An installer sets options on a server card by moving a small shunt between posts: the middle post joins either outer one. Design the set of three posts.

Heights are from the board's top face, in mm. The board is 1.57 thick, with 1.0 holes at 2.54 pitch, and solder is applied from below, where parts may stand out 2.67 at most. An insulating base, 2.5 high, holds the posts in 0.6 square seats. The shunt rests on the base and is 6 high; its spring clip is 5 high with a 0.6 gap, and must grip over its full height without the posts standing proud of the shunt.

Six sets go on each card, so 120,000 sets a year. Air is dry and up to 55 °C.

The clip and the seats both ask for a post slightly over 0.6 mm. The stock 0.64 mm square post gives 0.04 mm of interference in each, so it presses firmly into the base and spreads the clip's leaves a little.

Brass C260 is stiff enough for this and solders easily. Gold plating keeps the contact clean through years without movement. The posts are bought already pressed into their base.

Each post runs from 3 mm below the board's top face to 8.5 mm above it. The lower end stands 1.43 mm out of the board, enough for a solder fillet and well inside the 2.67 mm allowed. The upper end is level with the top of the shunt, so the clip grips over all of its 5 mm.

The top edges have a 0.2 mm chamfer to lead the clip on.

The model, in CadQuery:

```python
"""Jumper posts."""

import cadquery as cq

PITCH = 2.54
POST = 0.64
POST_L = 6
POST_POINT = 0.2
BASE_H = 2.5
POST_TAIL = 3


def post(bottom, top):
    return (
        cq.Workplane("XY", origin=(0, 0, bottom))
        .rect(POST, POST)
        .extrude(top - bottom)
        .faces(">Z")
        .edges()
        .chamfer(POST_POINT)
    )


pin = post(-POST_TAIL, BASE_H + POST_L)
posts = (
    pin.translate((0, -PITCH, 0))
    .union(pin)
    .union(pin.translate((0, PITCH, 0)))
)

result = posts
```
